- Top of the upper-arm linkage in a worn motion capture rig. It turns on an upright pin beside the arm and carries everything below.
- Datum: the pin's axis.
- Pin: runs in two flanged bushes for 10 mm seats, each 3.5 long with its 1 mm flange; flanges 15 mm across.
- Stop: a 4 mm dowel from the part above, 10.5 outboard of the axis at mid-travel. Travel is 85° each way.
- Upper-arm link below: two M3 threads in its top edge, 23.5 in front of and behind the axis.
- Sensor: case 19 mm, bush 9.525 mm, lug 2.4 mm at 7.75 from its own axis. Its 20-tooth gear meshes with 32 teeth on the pin, module 1.
- Load: 4.5 N of linkage; the wearer's arm is held by cuffs further down.
- Four a year, for left and right arms.

All the interfaces are holes square to one plane, so this is a flat plate: 6 mm acetal, laser-cut, with its holes made in a jig. At 6 mm, two bushes of 3.5 mm including their flanges stand back to back without touching: 2 × 2.5 = 5.

The gears place the sensor (32 + 20)/2 = 26 mm from the pin. I put it straight outboard, away from the arm, on a lobe of 12 mm radius that backs the whole case. The stop slot opens to the same side, 4.8 mm wide, and keeps 4 mm of material to the sensor's lug hole.

Fore and aft, the outline narrows from a 16 mm radius round the bush to 6 mm round each of the two 3.4 mm screw holes. The result is symmetrical about the line from pin to sensor, so the same plate fits both arms.

The part in CadQuery (millimetres):

```python
"""Twist bracket."""

import math
import cadquery as cq

LINK_T = 6
LEAD_IN = 0.3
CLEAR = {3: 3.4}
BOSS_R = 15
BUSH_D = 10
DOWEL_D = 4
STOP_R = 10.5
STOP_ROOM = 0.8
POT_HOLE = 9.6
POT_LUG_R, POT_LUG_HOLE = 7.75, 2.6
MODULE = 1
TEETH = {"Small wheel": 32, "Pinion": 20}
ARM_TWIST = (-85, 85)
FORK_POST = 23.5


def polar(radius, angle, x=0, y=0):
    return x + radius * math.cos(math.radians(angle)), y + radius * math.sin(math.radians(angle))


def tangent(a, b):
    """The straight from one circle (x, y, r) to the next, and its heading. Both circles lie on its left."""
    dx, dy = b[0] - a[0], b[1] - a[1]
    heading = math.degrees(math.atan2(dy, dx) - math.asin((b[2] - a[2]) / math.hypot(dx, dy)))
    return polar(a[2], heading - 90, *a[:2]), polar(b[2], heading - 90, *b[:2]), heading


def outline(*circles):
    """The line drawn counterclockwise round circles (x, y, r)."""
    runs = [tangent(a, b) for a, b in zip(circles, circles[1:] + circles[:1])]
    line = cq.Workplane("XY").moveTo(*runs[-1][1])
    for (x, y, r), before, after in zip(circles, runs[-1:] + runs, runs):
        middle = polar(r, before[2] + (after[2] - before[2]) % 360 / 2 - 90, x, y)
        line = line.threePointArc(middle, after[0]).lineTo(*after[1])
    return line.close()


def stop_slot(low, high):
    """The arc in which the dowel runs; its ends meet the dowel at the ends of the range."""
    width, play = DOWEL_D + STOP_ROOM, math.degrees(STOP_ROOM / 2 / STOP_R)
    low, high = low + play, high - play
    inner, outer = STOP_R - width / 2, STOP_R + width / 2
    return (
        cq.Workplane("XY")
        .moveTo(*polar(outer, low))
        .threePointArc(polar(outer, (low + high) / 2), polar(outer, high))
        .threePointArc(polar(width / 2, high + 90, *polar(STOP_R, high)), polar(inner, high))
        .threePointArc(polar(inner, (low + high) / 2), polar(inner, low))
        .threePointArc(polar(width / 2, low - 90, *polar(STOP_R, low)), polar(outer, low))
        .close()
        .extrude(LINK_T, both=True)
    )


centre_distance = MODULE * sum(TEETH.values()) / 2

# Bush seat with a lead-in at each mouth
part = (
    outline((centre_distance, 0, 12), (0, FORK_POST, 6), (0, 0, BOSS_R + 1), (0, -FORK_POST, 6))
    .extrude(LINK_T / 2, both=True)
    .faces(">Z").workplane(origin=(0, 0, 0))
    .hole(BUSH_D)
    .edges("%CIRCLE").edges(cq.selectors.RadiusNthSelector(0))
    .chamfer(LEAD_IN)
)

# Stop slot, sensor holes and fork post screws
result = (
    part.cut(stop_slot(*ARM_TWIST))
    .faces(">Z").workplane(origin=(0, 0, 0))
    .pushPoints([(centre_distance, 0)])
    .hole(POT_HOLE)
    .faces(">Z").workplane(origin=(0, 0, 0))
    .pushPoints([(centre_distance - POT_LUG_R, 0)])
    .hole(POT_LUG_HOLE)
    .faces(">Z").workplane(origin=(0, 0, 0))
    .pushPoints([(0, FORK_POST), (0, -FORK_POST)])
    .hole(CLEAR[3])
)
```
